A powered door leaf is carried by arms. A second, lighter member near its top keeps it at the right angle while it opens, and that member is this part.

- It joins two upright 6 mm pins, 106.25 mm apart, one on the robot's roof and one on the leaf.
- It turns on bought plain bushes: body 8 mm across and 3 mm long, flange 12 mm across and 1 mm thick. Each pin has 5.4 mm of height for part and flange.
- A 50 N push at the leaf's outer edge, 116 mm from the leaf's pivot, acts on the link with a lever of 28 mm at worst: 210 N, in pull or push.
- At full opening its edge meets a 14 mm rubber ring, 45 mm from the roof pin. The ring's centre is then 12.5 mm from the line between the pins, and it presses with about 50 N.
- Guests see it. 4,000 a year.

The pins lie in one plane, so a flat bar with two eyes is enough. It is laser-cut from 4 mm stainless 304 and tumbled. It shows when the door is open, and this way it needs no coating that could wear off at the stop.

Thickness follows from the pins: 4 mm plus the 1 mm flange leaves 0.4 mm of play in the 5.4 mm. The two seats are reamed to 8 mm for the bushes, because a laser-cut hole is not round enough for a press fit.

The bar is 11 mm wide, so its edge lies 5.5 mm from the centre line and meets the ring exactly at full opening. The eyes are 16 mm across and run into the bar with 6 mm radii.

The 210 N load pulls on 8 x 4 mm at an eye, 7 MPa. Resting on the ring, the bar bends with about 1.3 N m, or 16 MPa.

The part in CadQuery (millimetres):

```python
"""Guide link."""

import math
import cadquery as cq

GUIDE_ROOT, GUIDE_TIP = (136, -112), (35, -145)
LINK_EYE = 16
LINK_SEAT = 8
LINK_W = 11
LINK_T = 4
LINK_L = math.dist(GUIDE_ROOT, GUIDE_TIP)

link = (
    cq.Workplane("XY")
    .box(LINK_L, LINK_W, LINK_T, centered=(False, True, False))
    .pushPoints([(0, 0), (LINK_L, 0)])
    .circle(LINK_EYE / 2)
    .extrude(LINK_T)
    .edges("|Z")
    .filter(lambda e: abs(e.Center().y) > 1)
    .fillet(6)
    .faces(">Z")
    .workplane(origin=(0, 0, 0))
    .pushPoints([(0, 0), (LINK_L, 0)])
    .hole(LINK_SEAT)
)

result = link
```
